Between a quadcopter's battery bay and its flight board goes one piece that roofs the first and carries the second. Datum: centre line, top of the bay's walls; y aft, z up, mm.

- Bay walls: inner faces at x ±19.1, from y -25 to 55.
- Screw posts: (±21.7, -22) and (±21.7, 24), tops at z 0. The upper body's bosses land on the same spots at z 1.1, round 1.7 screws.
- Flight board: 36 x 50, underside at z 4.2, held by 1.4 screws at (±14, -1) and (±14, 22.5).
- Battery plug: 12 wide, top at z -4, in a notch of the cross wall at y -25 to -24. It must not lift.
- Two 0.8 motor leads cross at each of (±13, 37), near z 5, and must stay clear of the battery.

A thumb presses the board with 30 N at (0, 11). We build 100,000 a year.

The 30 N thumb decides the shape. It lands midway between the two rows of board screws, so each row takes 15 N. A cross rib under each row carries this to the bay's walls. With 7.5 N at each screw, 5 mm inside the wall, the bending moment is 38 N mm. On a section 1.2 mm wide and 3.9 mm high that gives about 12 MPa, which ABS bears easily.

The plate is 1.1 mm thick, as the upper bosses require, with tabs out to the four body posts. Windows save material where no lead lies, and the plate stays shut under the leads. Two forks with 1.6 mm slots hold each pair side by side.

A tongue reaches down into the cross wall's notch and stops on the battery plug, so the plug needs no screw. Board bosses, ribs and forks stand on one face, which suits a two-part injection mould.

The model, in CadQuery:

```python
"""Board tray."""

import math
import cadquery as cq

DRAFT = 0.7  # degrees, on ribs, bosses and pins
SLOPE = math.tan(math.radians(DRAFT))
BIG_CLEAR = 2.0
SMALL_PILOT = 1.1
SMALL_BOSS = 3.1
BODY_POSTS = [(21.7, -22), (21.7, 24)]
LEAD_D = 0.8
PACK_HALF = 18.7
PACK_FRONT = -24
BAY_HALF = PACK_HALF + 0.2
BAY_TOP = 21
TRAY_T = 1.1
TRAY_ENDS = (-27, 62)
PLUG_HALF = 6
PLUG_Z = 12
PLUG_H = 5
BOARD_Z = 25.2
BOARD_SCREWS = [(14, -1), (14, 22.5)]
LEAD_FORK = (13, 37, 25)  # on the tray, for the rear motors' leads: x, y and the floor of its slot


def pairs(*spots):
    """Each spot and its mirror image across the centre line."""
    return [(side * x, y) for x, y in spots for side in (1, -1)]


def rib(x, y, width, length, root, tip):
    """A drafted rib that has its outline at the tip and grows toward the root."""
    growth = 2 * SLOPE * abs(tip - root)
    return (
        cq.Workplane(origin=(x, y, root))
        .rect(width + growth, length + growth)
        .workplane(offset=tip - root)
        .rect(width, length)
        .loft(ruled=True)
    )


def windows(spots, width, length, r):
    """Cutters for round-cornered openings in the tray."""
    return (
        cq.Workplane(origin=(0, 0, BAY_TOP))
        .pushPoints(spots)
        .rect(width, length)
        .extrude(TRAY_T)
        .edges("|Z")
        .fillet(r)
    )


def make_board_tray():
    """Roof of the battery bay, shut wherever leads lie on it, which carries the flight board and traps the battery plug. The top of the bay's walls, the brief's z 0, is z = 21 here."""
    top = BAY_TOP + TRAY_T
    tray = (
        cq.Workplane(origin=(0, 0, BAY_TOP))
        .moveTo(0, sum(TRAY_ENDS) / 2)
        .rect(2 * (BAY_HALF + 1.1), TRAY_ENDS[1] - TRAY_ENDS[0])
        .extrude(TRAY_T)
        .edges("|Z")
        .fillet(2)
        .pushPoints([(0, y) for _, y in BODY_POSTS])
        .slot2D(2 * BODY_POSTS[0][0] + 4.6, 4.6)
        .extrude(TRAY_T)
        .cut(windows([(0, y - 11.7) for _, y in BOARD_SCREWS], 22, 15.4, 3))
        .cut(windows(pairs((7, TRAY_ENDS[1] - 8)), 11, 11, 3))
        .pushPoints(pairs(*BODY_POSTS))
        .circle(BIG_CLEAR / 2)
        .cutBlind(TRAY_T)
    )

    tray = tray.union(rib(0, PACK_FRONT - 0.7, 2 * (PLUG_HALF - 0.1), 0.9, BAY_TOP + 0.1, PLUG_Z + PLUG_H))
    x, y, z = LEAD_FORK
    for side in (1, -1):
        tray = tray.union(rib(side * 16, PACK_FRONT - 1.8, 4, 1, BAY_TOP + 0.1, BAY_TOP - 2))
        slot = (
            cq.Workplane(origin=(side * x, y, z))
            .rect(2, 2 * LEAD_D)
            .workplane(offset=2.6)
            .rect(2 + 0.1, 2 * LEAD_D + 0.1)
            .workplane(offset=0.4)
            .rect(2 + 0.8, 2 * LEAD_D + 0.8)
            .loft(ruled=True)
        )
        tray = tray.union(rib(side * x, y, 1, 4.4, top - 0.1, z + 3).cut(slot))

    for _, y in BOARD_SCREWS:  # cross ribs that lead a thumb's push on the board out to the bay's walls
        tray = tray.union(rib(0, y, 2 * (BAY_HALF + 0.9), 1.2, top - 0.1, BOARD_Z - 0.3))

    bosses = (
        cq.Workplane(origin=(0, 0, top))
        .pushPoints(pairs(*BOARD_SCREWS))
        .circle((SMALL_BOSS + 0.3) / 2 + SLOPE * (BOARD_Z - top))
        .extrude(BOARD_Z - top, taper=DRAFT)
    )
    # pilot holes with their lead-ins
    return (
        tray.union(bosses)
        .copyWorkplane(cq.Workplane(origin=(0, 0, BOARD_Z)))
        .pushPoints(pairs(*BOARD_SCREWS))
        .cskHole(SMALL_PILOT, SMALL_PILOT + 0.3, 2 * math.degrees(math.atan(0.15 / 0.3)))
    )


result = make_board_tray()
```
